To resist pitching, an underwater vehicle needs lift as high up as possible, at least 2.8 N net on each side in sea water. The block stands on a side float whose flat top begins 121 mm from the centre line and may be overhung inboard. Along the vehicle the room is from x 86, where a thruster's duct ends, to x 240. Across it runs from 60 mm off the centre line out to 177 mm, where cable-tie holes begin. It may rise 80 mm. The centre of mass lies 117 mm below the float's top. Depth is 300 m. Two a vehicle make ten a year, and left and right should be the same piece.

Lift is volume, and ten pieces a year don't justify a mould. A strip of closed-cell foam, of a grade sold for 300 m, is bevelled once and sawn to length, then painted.

The section is 103 mm wide and 40 mm high, with a bevel that falls 24 mm over the outer 72 mm. At 130 mm long it holds 0.42 litres. With foam of about 250 kg/m³ that lifts 0.42 × (1.025 − 0.25) × 9.81 = 3.2 N. Its centre lies about 134 mm above the centre of mass, so each piece adds up to 0.43 N m against pitching.

The section is constant and the ends are square, so the piece turned end for end serves the other side. The flat underside is bonded where it meets the float, and the rest overhangs inboard.

CAD program (build123d, mm):

```python
"""Crown float. A bevelled strip, bonded on a bow float; y points outboard.

The origin lies level with the float's top, 72 mm from the vehicle's centre line and at its x 160, halfway along the strip's inboard edge.
"""

from build123d import *

CROWN_X, CROWN_Y, CROWN_H, CROWN_BEVEL = (95, 225), (72, 175), 40, (72, 24)  # foam on top of the bow floats stiffens the vehicle in pitch


def crown_section():
    width, (run, drop) = CROWN_Y[1] - CROWN_Y[0], CROWN_BEVEL
    return [(0, 0), (width, 0), (width, CROWN_H - drop), (width - run, CROWN_H), (0, CROWN_H)]


with BuildPart() as part:
    with BuildSketch(Plane.YZ):
        Polygon(*crown_section(), align=None)
    extrude(amount=(CROWN_X[1] - CROWN_X[0]) / 2, both=True)

result = part.part
```
